- Closes a control box whose chassis has only a floor, a rear wall and two sides. Boards are screwed to the floor and the rear wall, and both must be reachable with the lid off.
- Datum: the middle of the box's lower rear edge; x forward, y left, z up.
- Chassis: 320 wide; its front flanges lie at x 130, its top flanges at z 163.
- M4 nuts: in the top at x 38 and 92, y ±148; in front at y ±148, z 40 and 140.
- A supply socket with an M20 thread sits in front at y -100, z 24. Its lead gets tugged.
- A terminal strip sits on top at x 68, y -128, lengthwise in x. Its body, 56 x 6, passes through, and two M3 screws hold it 70 apart.
- Wiped with disinfectant. 10 a year.

Top and front are one piece. Taking it off opens the box from above for the floor's boards and from the front for the rear wall's, and there is no seam along the upper front edge where wiping water could run in.

It is laser-cut from 1.5 mm DC01 sheet, folded once and powder-coated. The lid is 320 wide, flush with the sides, and rests on the chassis flanges.

Eight 4.5 mm holes take the M4 screws, four in each face, so a tug on the supply lead goes straight into the front flanges. The socket's hole is 20.2. The strip has a slot of 58 x 7, which leaves 1 mm at each end of its body and 0.5 at each side, and two 4.2 holes for M3 clinch nuts, so there are no loose nuts inside.

CAD program (build123d, mm):

```python
"""Box lid. Top and front of the box."""

from build123d import *

CLEAR = {2.5: 2.9, 3: 3.4, 4: 4.5, 5: 5.5, 6: 6.6, 8: 9}  # ISO 273 clearance holes
CLINCH_HOLE = {3: 4.2, 4: 5.4}
BOX_D = 130
BOX_HALF = 160
BOX_H = 163
BOX_T = 1.5
LID_SCREW_Y, LID_SCREW_XS, LID_SCREW_ZS = 148, (38, 92), (40, 140)
SOCKET_Y = -100
SOCKET_Z = 24
SOCKET_HOLE = 20.2
STRIP_X = 68
STRIP_Y = -128
STRIP_SCREW_X = 35
STRIP_SLOT = (58, 7)


def folded(plane, points, t, r):
    """The section of a bent sheet: t thick about a middle line, with inner radius r."""
    with BuildSketch(plane, mode=Mode.PRIVATE) as section:
        with BuildLine():
            FilletPolyline(*points, radius=r + t / 2)
        trace(line_width=t)
    return section.sketch


half = BOX_T / 2
with BuildPart() as lid:
    extrude(folded(Plane.XZ, [(0, BOX_H + half), (BOX_D + half, BOX_H + half), (BOX_D + half, 0)], BOX_T, BOX_T), amount=BOX_HALF, both=True)
    with BuildSketch(Plane.XY.offset(BOX_H)):
        with Locations(*[(x, s * LID_SCREW_Y) for x in LID_SCREW_XS for s in (-1, 1)]):
            Circle(CLEAR[4] / 2)
        with Locations((STRIP_X, STRIP_Y)):
            RectangleRounded(*STRIP_SLOT, 1)
            with GridLocations(2 * STRIP_SCREW_X, 0, 2, 1):
                Circle(CLINCH_HOLE[3] / 2)
    extrude(amount=BOX_T, mode=Mode.SUBTRACT)
    with BuildSketch(Plane.YZ.offset(BOX_D)):
        with Locations(*[(s * LID_SCREW_Y, z) for z in LID_SCREW_ZS for s in (-1, 1)]):
            Circle(CLEAR[4] / 2)
        with Locations((SOCKET_Y, SOCKET_Z)):
            Circle(SOCKET_HOLE / 2)
    extrude(amount=BOX_T, mode=Mode.SUBTRACT)

result = lid.part
```
